The elbow of a robot arm turns on two taper roller bearings, 70 by 125 mm, and we need the part that holds their inner rings apart and sets the preload.

Take the middle between the bearings as zero. The inner rings' facing ends lie at 42 mm to either side. The shaft through them is 69.98 mm thick. A rough cast bore of 111 mm surrounds the part between the outer rings. The bearings' cages turn close by, so within 12 mm of each inner ring stay under 84 mm across.

The shaft nut clamps the whole stack with about 40 kN. The outer rings bear on shoulders in the casting, 79.5 mm apart. A preload of 0.03 to 0.05 mm calls for a length matched to each pair of bearings and its casting within hundredths of a millimetre.

Mind the assembly: the bearings and this part go in first, with the axis level, and the shaft comes last. Its end is 50 mm thick, then steps to 62 and widens to 70 over a 10 mm cone. 200 a year.

A ring of C45, turned from tube, takes the clamping force. It is turned over length, and its ends are then ground to suit its own pair of bearings in their casting: 0.03 to 0.05 mm shorter than the gap between the inner rings when the bearings just have no play. 84 mm is the nominal length.

The bore is 70.3 mm, an easy slide on the shaft. At the ends the ring is 82 mm across, clear of the cages. After the chamfers nearly 1,000 mm² bear on each inner ring, so 40 kN makes about 41 MPa.

The assembly shapes the rest. A plain 82 mm ring would drop 14.5 mm in the cast bore, and the shaft's 50 mm end would run into it. So the middle carries a rib of 106 mm, which lets the ring sag by only 2.5 mm. The shaft's 62 mm step then still enters the bore, and its cone lifts the ring into line. Chamfers of 1.5 mm at the bore help it in.

The rib begins 14 mm from each end, outside the cages' room.

The part in OpenSCAD (millimetres):

```openscad
// Elbow spacer. One end lies on z = 0; the middle between the bearings is at z = 42.

$fn = 180;

// 30214, a taper roller bearing to ISO 355
ELBOW_BEARING_BORE = 70;
ELBOW_BEARING_OD = 125;
ELBOW_BEARING_CONE = 24;
ELBOW_CONE = 66;

ELBOW_CORE = ELBOW_BEARING_OD - 14;

// Between two cones, and within their cages. A rib, a step back from the cages, keeps it near the axis until the shaft comes, which its wide chamfers then take in.
module spacer(bore, outer, long, rib, step) {
    a = bore / 2;
    b = outer / 2;
    r = rib / 2;
    half = [
        [a, 1.5], [a + 1.5, 0], [b - 0.3, 0], [b, 0.3],
        [b, step], [r - 0.5, step], [r, step + 0.5]
    ];
    rotate_extrude()
        polygon(concat(half, [for (i = [len(half) - 1 : -1 : 0]) [half[i][0], long - half[i][1]]]));
}

spacer(
    bore = ELBOW_BEARING_BORE + 0.3,
    outer = 82,
    long = 2 * (ELBOW_CONE - ELBOW_BEARING_CONE),
    rib = ELBOW_CORE - 5,
    step = 14
);
```
